This part closes the rear of a servo motor over its encoder and wiring, and carries the lead outlet.

- Datum: joint face and motor axis, outlet side up.
- Rear shield: ring 68.94 mm diameter, 4.5 mm long, with a 1.5 mm O-ring. M3 threads at (-22.3, 34), seen from the shaft's end, and its three quarter-turns.
- Inside: 44 mm encoder ending 34.3 mm behind the datum; wiring to 32 mm radius and 36 mm behind.
- Outlet cap and gasket: 35.6 mm wide, from 7 to 41 mm behind the datum, underside of the gasket 38 mm above the axis. M3 screws at 19 and 31 mm behind, ±13.2 mm sideways, entering 3.4 mm.
- A lead saddle's collar, 12.8 mm along the motor by 15.8 mm across, passes inward, centred 31 mm behind.
- Mounting: the motor's four M6 screws stand ahead of the cover at (±31.8, ±31.8) mm. They and their key need a clear way past its corners.
- IP65. Room: 80 mm square, 60 mm long.
- 20,000 a year.

A pot with a flat pad on its side suits die casting in A380. It opens at the joint face, so one core forms the inside. Outside walls draft 1°, inside walls 1.5°.

The cover is 43 mm long with a 2.6 mm end, which leaves about 4 mm behind the wire loops. The drum wall is 2.7 mm just behind the flange. I bore the mouth to 69 mm, 5 mm deep, so the ring does not bottom, and give it a lead-in for the O-ring.

The flange is 5.8 mm thick and 76 mm across. Its four lobes hold the M3 screws outside the seal.

The pad is 37.6 mm wide at the joint face and milled flat at 38 mm. Between its rounded edges the flat narrows from 35.7 mm at the gasket's front to 34.3 mm at 33 mm behind, so the gasket overhangs by up to 0.6 mm a side. The pad still has about 2.5 mm of flat outside the screw holes. Its window is 13 x 16 mm, 0.1 mm clear round the collar. The cap's screw holes are threaded 4.4 mm and drilled 5.2 mm. They stay blind with more than 1 mm of metal below, so water passing a screw stops there.

CAD program (build123d, mm):

```python
"""Encoder cover: origin where the motor's axis meets the joint face, z forward to the shaft's end, y up toward the outlet."""

import math
from build123d import *

RECESS_R = 5.3  # in the flange's corners, which stay 0.9 clear of the heads of the M6 mounting screws (ISO 4762, knurled)
COVER_L = 43
DRAFT = 1  # outside walls
STOCK = 0.5  # on machined faces of castings
CLEAR = {2.5: 2.9, 3: 3.4, 4: 4.5}
PITCH = {2.5: 0.45, 3: 0.5, 4: 0.7, 6: 1}
COVER_SCREW = (-22.3, 34)  # M3, one in each lobe
BORE_LEAD = (1.2, 0.45)  # length and depth of the lead-in for the O-rings
CAST_R = 1
COVER_REGISTER = 69
COVER_D = 73.4  # at the joint face
COVER_FLANGE = (76, 25.8, 5.8)  # across the flats, lobe, thickness
COVER_EDGE_R = 1.3
COVER_COVE = (0.8, 1.3, 1.6)  # between drum and flange: width, height, radius
FLANGE_EDGE_R = 0.7
COVER_BORE = 68.2
COVER_END_T = 2.6
COVER_SEAT_L = 5
PAD_W = 37.6  # at the joint face
PAD_H = 38  # over the axis
PAD_R = 2.5
WINDOW = (-31, 13, 16, 3)  # middle, length, width, corner
CAP_SCREW_X = (-19, -31)
CAP_SCREW_Y = 13.2
CAP_TAP = (4.4, 5.2)  # thread, drilled: blind, so that no water passes the gasket


def polar(r, angle):
    return r * math.cos(math.radians(angle)), r * math.sin(math.radians(angle))


def turned(point, angle):
    """A point, with whatever follows its x and y, turned about the origin."""
    c, s = polar(1, angle)
    return (point[0] * c - point[1] * s, point[0] * s + point[1] * c, *point[2:])


def tan(angle):
    return math.tan(math.radians(angle))


def pinwheel(point):
    return [turned(point, -90 * k) for k in range(4)]


def outline(corners):
    """A face from corners (x, y) or (x, y, radius)."""
    spots, runs = [Vector(*c[:2]) for c in corners], []
    for k, here in enumerate(spots):
        radius = corners[k][2] if len(corners[k]) > 2 else 0
        back, on = (spots[k - 1] - here).normalized(), (spots[(k + 1) % len(spots)] - here).normalized()
        half = math.radians(back.get_angle(on)) / 2
        reach = radius / math.tan(half)
        runs.append((here + back * reach, here + (back + on).normalized() * (radius / math.sin(half) - radius), here + on * reach) if radius else (here,))
    edges = []
    for run, following in zip(runs, runs[1:] + runs[:1]):
        if len(run) == 3:
            edges.append(Edge.make_three_point_arc(*run))
        if (following[0] - run[-1]).length > 1e-6:
            edges.append(Edge.make_line(run[-1], following[0]))
    face = Face(Wire(edges))
    return face if face.normal_at().Z > 0 else -face


def section(corners):
    """A half section (radius, z), ready to revolve about z."""
    return Plane.XZ * outline(corners)


def lobed(across, lobe, edge):
    """A square with four recessed corners."""
    side = [(-lobe, across / 2, edge), (lobe, across / 2, edge), (lobe, lobe, RECESS_R)]
    return [turned(p, -90 * k) for k in range(4) for p in side]


def within(contour):
    """All that lies between a turned contour and the axis."""
    return section([(0, contour[0][1]), *contour, (0, contour[-1][1])])


COVER_SEAT_CONTOUR = [(COVER_REGISTER / 2 + BORE_LEAD[1], 0), (COVER_REGISTER / 2, -BORE_LEAD[0]), (COVER_REGISTER / 2, -COVER_SEAT_L), (COVER_BORE / 2 - 0.5, -COVER_SEAT_L)]
CAP_SCREWS = [(x, side * CAP_SCREW_Y) for x in CAP_SCREW_X for side in (-1, 1)]
PAD = Plane(origin=(0, PAD_H, 0), x_dir=(0, 0, 1), z_dir=(0, 1, 0))  # the milled face: x forward along the motor, y across


def cover_casting():
    """As it leaves the die, which parts at the joint face."""
    across, lobe, thick = COVER_FLANGE
    parting, length = Plane.XY.offset(STOCK), COVER_L + STOCK
    pad_top = PAD_H + length * tan(DRAFT) + STOCK / 2
    with BuildPart() as casting:
        with BuildSketch(parting) as drum:
            Circle(COVER_D / 2)
            Rectangle(PAD_W, pad_top, align=(Align.CENTER, Align.MIN))
            fillet(drum.vertices().filter_by_position(Axis.Y, pad_top - 1, pad_top + 1), PAD_R + 0.5)
            fillet([v for v in drum.vertices() if abs(abs(v.X) - PAD_W / 2) < 0.01 and v.Y < COVER_D / 2 - 3], CAST_R)
        extrude(amount=length, dir=(0, 0, -1), taper=DRAFT)
        fillet(casting.faces().sort_by(Axis.Z)[0].edges(), COVER_EDGE_R)
        with BuildPart() as flange:
            extrude(parting * outline(lobed(across, lobe, 1.8)), amount=thick + STOCK, dir=(0, 0, -1), taper=DRAFT)
            fillet(flange.faces().sort_by(Axis.Z)[0].edges(), FLANGE_EDGE_R)
        root = COVER_D / 2 - (thick + STOCK) * tan(DRAFT)
        wide, high, radius = COVER_COVE
        with BuildSketch(Plane.XZ):
            with BuildLine():
                cove = RadiusArc((root - 0.1, -thick - high), (root + wide, 0.1 - thick), radius)
                Polyline(cove @ 1, (root + wide, 1 - thick), (0, 1 - thick), (0, -thick - high), cove @ 0)
            make_face()
        revolve(axis=Axis.Z)
        inside = COVER_L - COVER_END_T
        revolve(within([(COVER_BORE / 2, STOCK), (COVER_BORE / 2 - inside * tan(1.5 * DRAFT), -inside, 2 * CAST_R)]), Axis.Z, mode=Mode.SUBTRACT)
    return casting.part


with BuildPart() as cover:
    add(cover_casting())
    split(bisect_by=Plane.XY, keep=Keep.BOTTOM)
    split(bisect_by=PAD, keep=Keep.BOTTOM)
    revolve(within(COVER_SEAT_CONTOUR[:-1]), Axis.Z, mode=Mode.SUBTRACT)
    with BuildSketch():
        with Locations(*pinwheel(COVER_SCREW)):
            Circle(CLEAR[3] / 2)
    extrude(amount=-COVER_FLANGE[2], mode=Mode.SUBTRACT)
    with BuildSketch(PAD):
        with Locations((WINDOW[0], 0)):
            RectangleRounded(*WINDOW[1:])
    extrude(amount=-PAD_H / 3, mode=Mode.SUBTRACT)
    for d, deep in zip((3, 3 - PITCH[3]), CAP_TAP):
        with BuildSketch(PAD):
            with Locations(*CAP_SCREWS):
                Circle(d / 2)
        extrude(amount=-deep, mode=Mode.SUBTRACT)

result = cover.part
```
